- A wrapping robot's mast folds down for transport on two side pivots. This part is the bearing surface at each.
- Fixed side: a 12 mm thick steel cheek, tapped M12. Its outer face is the datum.
- Pivot bolt: M12, with a Ø24 mm washer under its head, tightened fully.
- Moving side: the mast's 3 mm steel wall, from 1 to 4 mm outside the datum, powder coated. Its hole is cut to suit.
- Motion: 80° by hand, a few times a month. The wall must still turn freely when the bolt is tight.
- Load: up to 2,500 N across each pivot, from the mast's weight and its gas springs.
- Needed: 800 a year.

If the bolt clamped the mast's wall, the mast would not fold; if it were left loose, it would work out. The bush separates the two. Bolt, washer and bush are clamped hard on the cheek, and the wall turns on the bush.

Its length sets the freedom. The wall's outer face lies 4 mm from the cheek, so at 4.6 mm the bush holds the washer 0.6 mm clear, which also leaves room for the coating.

The outside is Ø18 mm. On a 3 mm wall, 2,500 N then presses with 46 MPa, modest for a joint that moves so seldom. The Ø24 washer still overlaps the wall by nearly 3 mm all round. The bore is 12.2 mm, to pass the bolt.

It is a short plain ring, turned from free-cutting bar and zinc plated. A 0.3 mm chamfer on one end leads it into the wall.

The model, in build123d:

```python
"""Pivot bush."""

from build123d import *

BUSH_D, BUSH_L = 18, 4.6


def corners(points):
    """A sketch through (u, v) or (u, v, size): a corner radius, or a chamfer if the size is negative."""
    with BuildSketch(mode=Mode.PRIVATE) as shape:
        flat = [p[:2] for p in points]
        clockwise = sum(a[0] * b[1] - b[0] * a[1] for a, b in zip(flat, flat[1:] + flat[:1])) < 0
        Polygon(*(flat[::-1] if clockwise else flat), align=None)
        for u, v, size in (p for p in points if len(p) > 2):
            (fillet if size > 0 else chamfer)(shape.vertices().sort_by_distance((u, v, 0))[0], abs(size))
    return shape.sketch


def half_section(points):
    """The sketch of a turned piece, from (diameter, z) or (diameter, z, corner size)."""
    return Plane.XZ * corners([(d / 2, *rest) for d, *rest in points])


with BuildPart() as bush:
    revolve(half_section([(12.2, 0), (BUSH_D, 0, -0.3), (BUSH_D, BUSH_L), (12.2, BUSH_L)]))

result = bush.part
```
